The turret carries a robot arm's shoulder on a turntable, 200 a year. From the centre of the turntable's top, the level shoulder axis lies 106 mm forward and 152 mm up. The turntable has M8 threads 34 mm to each side at 4 mm behind and 44 mm ahead, and 11 mm to each side at 77 mm ahead; 6 mm dowels stand 42 mm to each side at 20 mm ahead. Cables rise at its centre. They leave through an M16 plug in each side, 15 mm ahead and 67 mm up, and a 14 mm bushing in the back, 33 mm right and 59 mm up.

The arm's hub, 180 mm across and 91 mm wide, turns on the mid-plane. Its neck, 88 mm across, swings from 15° above the level behind to 10° above it ahead. On the right, 66 mm out, sits a drive bracket: 145.85 mm pilot, eight M6 on 161 mm. On the left, 57 mm out, sits a 56 mm stub shaft with six M5 on 72 mm; a trim ring with twelve M6 on 142 mm sits at 95 mm. A 16 mm stop pin, 66 mm below and 18 mm behind the axis, takes 8 kN at 34 mm left. A hood stands 25 mm behind centre. A cover closes the gap behind the hub, 102 mm up, with two M4 screws 17 mm behind centre and 30 mm to each side. One cable comes back in through an 11 mm grommet, 76 mm left and 52° below the level behind the axis.

Two bores in line, a fork and a hollow for cables make this a cored casting. A356 in sand, heat-treated to T6, suits 200 a year; a solid block would weigh 23 kg.

- The fork is 94 mm wide, which leaves 1.5 mm each side of the hub. Its right cheek opens to 146 mm for the bracket, and its left web is 10 mm thick with a 56 mm bore.
- Side walls are 7 mm and the floor 10 mm, with clearance holes for the M8 screws and a 30 mm hole for the cables.
- Outer faces have 1° of draft and machined faces 2 to 3 mm of stock. The back is faced at 24 mm, so it clears the hood by 1 mm.
- The stop pin is pressed into a 34 mm boss over 23 mm. The mean pressure is 8,000 / (16 × 23) = 22 MPa, but the overhang raises it to about 160 MPa at the edge. That is close to the casting's yield, so the stop must be tested.

The model, in CadQuery:

```python
"""Turret. Y is up, Z left and -X forward; the centre of the turntable's top is at (0, 184, 0)."""

import math
import cadquery as cq

DRAFT = 1               # degrees, on sand castings; the pattern maker's small fillets are left out
STOCK = 2               # machining stock on sand castings


class SEAM:             # the fine crease in each side
    wide = 1.2
    deep = 0.8


LEAD_IN = 0.5           # chamfer at the mouth of a bore
BROKEN = 0.4            # chamfer on the cut edges that a hand meets; small pieces are tumbled instead
SHOULDER_AT = (-106, 336)


class FOOT:
    d = 316


class TURNTABLE:
    top = 184


class TURRET:
    back = 24
    half = 66
    wall = 7
    floor = 10
    plinth = 210
    toe = -100
    knee = -110
    chin = (-142, 257)
    gap = 47
    sill = 286
    ledge = 12
    hole = 30
    plug = (-15, 251)
    lead = (243, 33)
    drain = (-90, 204)
    crease = ((-2, 265), (21, 314))


class TURRET_COVER:
    long = 49


class SHOULDER:
    d = 180
    face = 95
    wall = 7
    web = 10
    opening = 92
    rear_bore = 146
    entry = -52
    entry_z = 76


class J2_STOP:
    r = 68
    azimuth = -75
    hole = 15.98
    top = 70
    boss = 34
    way = 16.5


class STUB:
    barrel = 56
    flange = 84


class SHOULDER_TRIM:
    ring = 155
    pcd = 142
    screw = 6


def around_shoulder(r, angle):
    a = math.radians(angle)
    return SHOULDER_AT[0] + r * math.cos(a), SHOULDER_AT[1] + r * math.sin(a)


def circle_of(pcd, count, first=0):
    return [around_shoulder(pcd / 2, first + 360 * k / count) for k in range(count)]


def drafted(d, height):
    return d - 2 * abs(height) * math.tan(math.radians(DRAFT))


def rounded(points, r):
    return cq.Sketch().polygon([*points, points[0]]).vertices().fillet(r)


def turn(points, at=SHOULDER_AT):
    """Revolves a half section of (diameter, z) points about the z of at."""
    section = [(d / 2, z) for d, z in points]
    return cq.Workplane("XZ", origin=(*at, 0)).polyline(section).close().revolve(360, (0, 0, 0), (0, 1, 0))


def round_bar(d, start, end, places=(SHOULDER_AT,), plane="XY"):
    """Round bars between two levels along the normal of a plane."""
    return cq.Workplane(plane).workplane(offset=start).pushPoints(places).circle(d / 2).extrude(end - start)


def block(x, y, half):
    """A block between two values on x and y, centred on z."""
    return cq.Workplane(origin=(x[0], y[0], 0)).box(x[1] - x[0], y[1] - y[0], 2 * half, centered=(False, False, True))


def rims(part, d, level):
    """The round edges that lie at a level, and are d across but for their draft."""
    return part.edges("%CIRCLE").filter(lambda e: abs(2 * e.radius() - d) < 3 and abs(e.startPoint().z - level) < 0.01)


t, s = TURRET, SHOULDER
web, roof = t.gap + s.web, s.face - s.web
floor, wall = TURNTABLE.top + t.floor, t.back - t.wall
pin = around_shoulder(J2_STOP.r, J2_STOP.azimuth)

# the casting's outside
low, rear, back = TURNTABLE.top - STOCK - 1, t.half + STOCK, t.back + STOCK + 1
side = rounded([(back, t.plinth - 5), (back, SHOULDER_AT[1]), SHOULDER_AT, t.chin, (t.knee + 3, t.plinth - 5)], 2)
plinth = rounded([(t.toe, low), (back, low), (back, t.plinth), (t.knee - 3, t.plinth)], 2)
(x0, y0), (x1, y1) = t.crease
seam = (
    cq.Workplane(origin=((x0 + x1) / 2, (y0 + y1) / 2, t.half - SEAM.deep))
    .slot2D(math.hypot(x1 - x0, y1 - y0) + SEAM.wide, SEAM.wide, math.degrees(math.atan2(y1 - y0, x1 - x0)))
    .extrude(2 * SEAM.deep)
)
form = (
    cq.Workplane().placeSketch(side).extrude(t.half, taper=DRAFT)
    .faces(">Z").edges().chamfer(BROKEN)
    .union(cq.Workplane().placeSketch(plinth).extrude(t.half + 1, taper=DRAFT))
    .cut(seam)
)
form = form.union(form.mirror("XY"))
drum = turn([(0, -rear), (drafted(s.d, rear), -rear), (s.d, 0), (drafted(s.d, s.face), s.face - 1), (SHOULDER_TRIM.ring + 1, s.face - 1),
             (SHOULDER_TRIM.ring, s.face + STOCK), (0, s.face + STOCK)])
form = form.union(rims(drum, drafted(s.d, s.face), s.face - 1).fillet(3))

# the core
core = (
    cq.Workplane(origin=(0, 0, t.wall - t.half))
    .polyline([(t.toe + 4, floor), (wall, floor), (wall, t.sill - 14), (t.back - t.ledge, t.sill - 8), (t.back - t.ledge, SHOULDER_AT[1] - t.wall),
               (SHOULDER_AT[0], SHOULDER_AT[1] - t.wall), (t.chin[0] + 8, t.chin[1] + 1), (t.knee + t.wall, t.plinth + 3)])
    .close().extrude(2 * (t.half - t.wall))
    .edges("|Z").fillet(3)
    .cut(round_bar(s.d - 2, -t.half, t.half))
    .union(round_bar(s.d + 4, -t.gap, t.gap))                                                     # the fork
    .union(block((SHOULDER_AT[0], t.back + 5), (t.sill + STOCK, SHOULDER_AT[1] + 5), t.gap))
)
hollow = turn([(0, -t.half - STOCK), (s.rear_bore - 2 * STOCK, -t.half - STOCK), (s.rear_bore - 2 * STOCK, 0), (STUB.barrel - 2 * STOCK, 0),
               (STUB.barrel - 2 * STOCK, web + STOCK), (STUB.flange, web + STOCK), (STUB.flange + 6, web - 1), (s.d - 2 * s.wall - 3, web - 1),
               (s.d - 2 * s.wall - 3, roof), (s.opening, roof), (s.opening, s.face + STOCK), (0, s.face + STOCK)])
core = core.union(hollow.edges(cq.selectors.RadiusNthSelector(-1)).fillet(4))
boss = turn([(0, J2_STOP.top), (J2_STOP.boss, J2_STOP.top), (J2_STOP.boss + 2, web - 1), (0, web - 1)], pin)
core = core.cut(boss.edges(">Z").fillet(2))

# machining
turret = (
    form.cut(core)
    .cut(round_bar(FOOT.d, 0, TURNTABLE.top, [(0, 0)], "ZX"))
    .cut(block((t.back, t.back + 5), (0, SHOULDER_AT[1]), s.face))                                # faced, to clear the motor's hood
    .cut(block((t.back - TURRET_COVER.long - 10, t.back + 5), (t.sill, t.sill + 5), t.gap))
    .cut(round_bar(s.d, s.face, s.face + STOCK))
    .cut(round_bar(s.opening - 0.5, web, s.face))
    .cut(round_bar(STUB.barrel, 0, web))
    .cut(turn([(0, web), (STUB.barrel + 2 * LEAD_IN, web), (STUB.barrel, web - LEAD_IN), (0, web - LEAD_IN)]))
    .cut(round_bar(s.d + 4, -t.half - STOCK, -t.half))
)
turret = turret.faces(">X or <Y").edges().chamfer(BROKEN)
turret = rims(turret, SHOULDER_TRIM.ring, s.face).chamfer(BROKEN)
turret = rims(turret, s.d, -t.half).chamfer(BROKEN)
turret = (
    turret
    .cut(round_bar(s.rear_bore, -t.half, 0))
    .cut(turn([(0, -t.half), (s.rear_bore + 2 * LEAD_IN, -t.half), (s.rear_bore, LEAD_IN - t.half), (0, LEAD_IN - t.half)]))
    .cut(round_bar(t.hole, TURNTABLE.top, floor + 0.5, [(0, 0)], "ZX"))
)

# screws and dowels in the floor, then the cover's screws; places are (z, x)
turret_screws = [(way * z, x) for x, z in ((4, 34), (-44, 34), (-77, 11)) for way in (1, -1)]
turret = (
    turret
    .cut(round_bar(9, TURNTABLE.top, floor, turret_screws, "ZX"))
    .cut(round_bar(6.1, TURNTABLE.top, floor, [(-42, -20), (42, -20)], "ZX"))
    .cut(round_bar(4, t.sill - 14, t.sill, [(-30, t.back - 7), (30, t.back - 7)], "ZX"))
)

# a drain screw and a plug in each side
for way in (1, -1):
    turret = turret.cut(round_bar(4, way * (t.half - t.wall), way * (t.half + 1), [t.drain]))
    turret = turret.cut(round_bar(16, way * (t.half - t.wall), way * t.half, [t.plug]))

bracket_screws = circle_of(161, 8, 22.5)
turret = (
    turret
    .cut(round_bar(5, t.gap, web, circle_of(72, 6)))
    .cut(round_bar(6, -t.half, -t.half + 10, bracket_screws))
    .cut(round_bar(5, -t.half + 10, -t.half + 12, bracket_screws))                                # the tap drill goes on
    .cut(round_bar(J2_STOP.hole, t.gap, J2_STOP.top, [pin]))
    .cut(round_bar(J2_STOP.way, J2_STOP.top + 1, J2_STOP.top + s.face, [pin]))                    # the pin goes in here, under the ring
    .cut(round_bar(SHOULDER_TRIM.screw, roof, s.face, circle_of(SHOULDER_TRIM.pcd, 12)))
)

# cable entries
entry = math.radians(s.entry)
entry_plane = cq.Plane(
    origin=(*around_shoulder(s.d / 2 - 1.2, s.entry), s.entry_z),
    xDir=(0, 0, 1),
    normal=(math.cos(entry), math.sin(entry), 0),
)
turret = (
    turret
    .cut(round_bar(11, -s.wall - 3, 1, [(0, 0)], entry_plane))
    .cut(round_bar(14, t.back - t.wall - 1, t.back, [(t.lead[0], -t.lead[1])], "YZ"))
)

result = turret
```
